People set a 25 kg tote down on a robot by hand, and four of these, one at each corner, must catch it and keep it in place while driving. From the corner of the tote's lowest rib, which is 18 to 21 above the sheet-steel bed, the tote's foot starts 15 inward and the bed's upturned wall, with an inside bend of radius 2, can stand as close as 16 outward. The bed has two M4 nuts per corner, each 3.5 in from one side of the rib and 35 from the other. The tote should still find its place when set down 14 mm aside, and have about 3 mm of room. Side loads reach 100 N. That makes 200 pieces a year, the same for all corners if possible.

The shape is an angle that hugs the rib's corner, symmetrical about its diagonal, so one piece turned round serves all four corners. With its stepped sole and tapering walls it suits printing in PA12, which needs no mould for 200 a year and doesn't scratch the tote.

The inner faces stand 3 outside the rib and are upright to 24 high, so the rib's top edge at 21 is fully held. Above that they lean outward by 11 up to a height of 60. With the 3 of room, this catches a tote that is 14 aside.

The walls are 12.5 thick at the foot, which just fits before the bed's wall, and 1.5 at the top. The outer bottom edges are chamfered 2, to clear the bend.

The sole reaches 13 inward, 10 of it under the rib, and stops short of the tote's foot. It is 10 thick, with the M4 heads sunk 4 into it, so nothing touches the rib at 18.

The part in CadQuery (millimetres):

```python
"""Tote guide. An angle round one corner of the tote's lowest rib; its lead-in catches a tote that is set down 14 aside.
It stands on the bed at z = 0. The origin is the corner of its upright inner faces, 3 outside the rib's corner both ways; x and y point outward."""

import cadquery as cq

TRAY_R = 2
GUIDE_L = 50
GUIDE_W = 12.5
GUIDE_H = 60
GUIDE_RISE = 24
GUIDE_FOOT = 13
GUIDE_SOLE = 10
GUIDE_LAND = 6
CLEAR = {2.5: 2.9, 3: 3.4, 4: 4.5, 5: 5.5, 6: 6.6, 8: 9}

GUIDE_SCREWS = [(-GUIDE_FOOT / 2, 12 - GUIDE_L), (12 - GUIDE_L, -GUIDE_FOOT / 2)]


def square(to, z):
    side = to + GUIDE_L + 1
    return cq.Workplane("XY", origin=(-GUIDE_L - 1, -GUIDE_L - 1, z)).rect(side, side, centered=False)


lead_in_side = GUIDE_W - 1.5 + GUIDE_L + 1
lead_in = (
    square(0, GUIDE_RISE)
    .workplane(offset=GUIDE_H - GUIDE_RISE)
    .rect(lead_in_side, lead_in_side, centered=False)
    .loft(ruled=True)
)

result = (
    cq.Workplane("XY", origin=(-GUIDE_L, -GUIDE_L, 0))
    .box(GUIDE_L + GUIDE_W, GUIDE_L + GUIDE_W, GUIDE_H, centered=False)
    .faces("<Z")
    .edges(">X or >Y")
    .chamfer(TRAY_R)  # clear of the bend at the foot of the bed's wall
    .cut(square(-GUIDE_FOOT, 0).extrude(GUIDE_H))
    .cut(square(0, GUIDE_SOLE).extrude(GUIDE_H))
    .cut(lead_in)
    .copyWorkplane(cq.Workplane("XY", origin=(0, 0, GUIDE_SOLE)))
    .pushPoints(GUIDE_SCREWS)
    .cboreHole(CLEAR[4], 8.5, GUIDE_SOLE - GUIDE_LAND)
)
```
